Design the disc that shuts a 300 mm vacuum port against 1 bar from either side. Datum: its centre and back; x is the closing direction.

- Seat: flat, 300 to 334 mm in diameter. Locked, the disc stands 0.4 mm off it. The seal is a 311 x 5.3 mm FKM O-ring.
- Four toggle links push with 3 kN each. They are 14 mm wide with 6.5 mm end radius, on 8 mm pins along y at x ±62, y ±122, 6 mm in from the back. Links swing from 3.7° past upright to 40° the other way.
- The pins at x +62 thicken to 10 mm outside the link, and run out past the rim to stop rollers, 0.88 kN each.
- A spring bar, 20 x 170 mm, mounts on the back at x 116 to 136.

Folded, 19.7 mm remain between the back and the seat-side wall, from which the seat stands out 0.3 mm. 1e-9 mbar, 150 °C, 80,000 cycles, 120 a year.

The seal sets the front and the links set the thickness. A 3.5 mm deep groove with the disc 0.4 mm off its seat squeezes the cord by (5.3 - 3.5 - 0.4) / 5.3 = 26%. The groove is a dovetail with a 4.8 mm mouth, narrower than the cord, so the ring stays in when the gate leaves its seat. The 332 mm rim leaves 3 mm of metal outside it.

Each link needs a pocket 6 + 6.5 + 0.5 = 13 mm deep. At 16.5 mm thick, the disc keeps a closed skin of 3.5 mm over it. With the ring 1.8 mm proud, that still leaves 1.4 mm to the wall in travel, and 1.1 mm to the raised seat.

Notches in the rim let the pins be pressed in from the side. Blind pin holes and the groove have 2 mm vents, as trapped air would leak out slowly.

The disc is turned from 304L, then milled.

CAD program (FreeCAD, mm):

```python
"""Gate. Back at z = 0. The link pins are pressed in from notches in the rim; their holes and the groove are vented."""

import FreeCAD as App
import Part
from FreeCAD import Vector
from math import copysign, radians, tan

GATE_D, GATE_T, RELIEF_D, RELIEF_DEPTH = 332, 16.5, 200, 0.5
GATE_RING, GATE_CORD = 311, 5.3
DOVETAIL_MOUTH, DOVETAIL_DEPTH, DOVETAIL_ANGLE, DOVETAIL_ENTRY = 4.8, 3.5, 55, 8.5
VENT_D = 2
LINK_X = 62
LINK_Y = 122
LINK_R = 6.5
LINK_W = 14
LINK_PIN_D = 8
PIN_SEAT_L = 36
PIN_ROOM = 4
GATE_PIN_Z = 6
GATE_SLOT_L = 27
GATE_SLOT_X = -3.5
SLOT_R = 3.5
RIM_NOTCH = (18, 40)
SIDE_PLAY = 0.4
PRESS = 0.02
ABUTMENT_X = 116
ABUTMENT_W = 20
ABUTMENT_SCREWS, ABUTMENT_DOWELS = (-36, -12, 12, 36), (-65, 65)
PIN_D = 10
DOWEL_D = 6
DOWEL_OUT = 5
DOWEL_SEAT = (DOWEL_D + PRESS, DOWEL_OUT + 2)  # the blind hole that a dowel's free end slips into
PITCH = {2: 0.4, 3: 0.5, 4: 0.7, 5: 0.8, 6: 1, 8: 1.25, 10: 1.5, 12: 1.75}
LINKS = [(sx * LINK_X, sy * LINK_Y) for sy in (1, -1) for sx in (1, -1)]
GATE_SLOTS = [(x + GATE_SLOT_X, y) for x, y in LINKS]
GATE_SLOT_DEPTH, RIM_NOTCH_DEPTH = GATE_PIN_Z + LINK_R + 0.5, GATE_PIN_Z + PIN_D / 2 + 0.5
LUG_W = (PIN_SEAT_L - LINK_W - SIDE_PLAY) / 2
PIN_FACE_Y = LINK_Y + PIN_SEAT_L / 2
PIN_VENTS = [(x, y - copysign((PIN_SEAT_L + PIN_ROOM) / 2, y)) for x, y in LINKS]
UP, DOWN = Vector(0, 0, 1), Vector(0, 0, -1)


def grid(pitch_x, pitch_y):
    return [(sx * pitch_x / 2, sy * pitch_y / 2) for sx in (1, -1) for sy in (1, -1)]


def drill(d, depth, point, way):
    """A hole from a point on a face, with the unit vector way pointing into the part."""
    return Part.makeCylinder(d / 2, depth, point, way)


def twist_drill(d, depth, point, way):
    """A hole that ends in a point of 118 degrees."""
    tip = Part.makeCone(d / 2, 0, d / 2 / tan(radians(59)), point + way * depth, way)
    return drill(d, depth, point, way).fuse(tip)


def tap(d, depth, point, way):
    """A blind thread, with its core hole two and a half pitches deeper."""
    core = drill(round(d - PITCH[d], 1), depth + 2.5 * PITCH[d], point, way)
    return drill(d, depth, point, way).fuse(core)


def turned(points):
    """Revolves a closed outline of (radius, z) about Z."""
    outline = Part.makePolygon([Vector(r, 0, z) for r, z in points + points[:1]])
    return Part.Face(outline).revolve(Vector(0, 0, 0), UP, 360)


def slab(length, width, radius, z, height, at):
    """Extrudes rounded rectangles from the level z."""
    block = Part.makeBox(length, width, height, Vector(-length / 2, -width / 2, z))
    block = block.makeFillet(radius, [e for e in block.Edges if e.BoundBox.ZLength > height / 2])
    return [block.translated(Vector(x, y, 0)) for x, y in at]


rim, mean, floor = GATE_D / 2, (GATE_RING + GATE_CORD) / 2, GATE_T - DOVETAIL_DEPTH
lip = DOVETAIL_MOUTH / 2
root = lip + DOVETAIL_DEPTH / tan(radians(DOVETAIL_ANGLE))

gate = turned([(0, RELIEF_DEPTH), (RELIEF_D / 2 - RELIEF_DEPTH, RELIEF_DEPTH), (RELIEF_D / 2, 0), (rim - 1, 0), (rim, 1),
               (rim, GATE_T - 1), (rim - 1, GATE_T), (0, GATE_T)])
gate = gate.cut(turned([(mean - root, floor), (mean + root, floor), (mean + lip, GATE_T), (mean - lip, GATE_T)]))
# where the dovetail cutter goes in, and the O-ring is lifted out
gate = gate.cut(drill(DOVETAIL_ENTRY, DOVETAIL_DEPTH, Vector(mean, 0, GATE_T), DOWN))
gate = gate.cut(slab(GATE_SLOT_L, LINK_W + SIDE_PLAY, SLOT_R, 0, GATE_SLOT_DEPTH, GATE_SLOTS))
gate = gate.cut(slab(*RIM_NOTCH, SLOT_R, 0, RIM_NOTCH_DEPTH, grid(2 * LINK_X, 2 * PIN_FACE_Y + RIM_NOTCH[1])))
gate = gate.cut([twist_drill(LINK_PIN_D - PRESS, PIN_SEAT_L + PIN_ROOM,
                             Vector(x, y, GATE_PIN_Z), Vector(0, -copysign(1, y), 0))
                 for x, y in grid(2 * LINK_X, 2 * PIN_FACE_Y)])
gate = gate.cut([drill(PIN_D - PRESS, LUG_W, Vector(LINK_X, s * PIN_FACE_Y, GATE_PIN_Z), Vector(0, -s, 0))
                 for s in (1, -1)])
gate = gate.cut([drill(VENT_D, GATE_PIN_Z, Vector(x, y, 0), UP) for x, y in PIN_VENTS])
vent = drill(VENT_D, rim - mean - lip - 0.5, Vector(rim, 0, floor + 0.6 * VENT_D), Vector(-1, 0, 0))
gate = gate.cut([vent.rotated(Vector(0, 0, 0), UP, a) for a in range(0, 360, 90)])
gate = gate.cut([tap(5, 9, Vector(ABUTMENT_X + ABUTMENT_W / 2, y, 0), UP) for y in ABUTMENT_SCREWS])
gate = gate.cut([drill(*DOWEL_SEAT, Vector(ABUTMENT_X + ABUTMENT_W / 2, y, 0), UP) for y in ABUTMENT_DOWELS])

result = gate.removeSplitter()
Part.show(result)
```
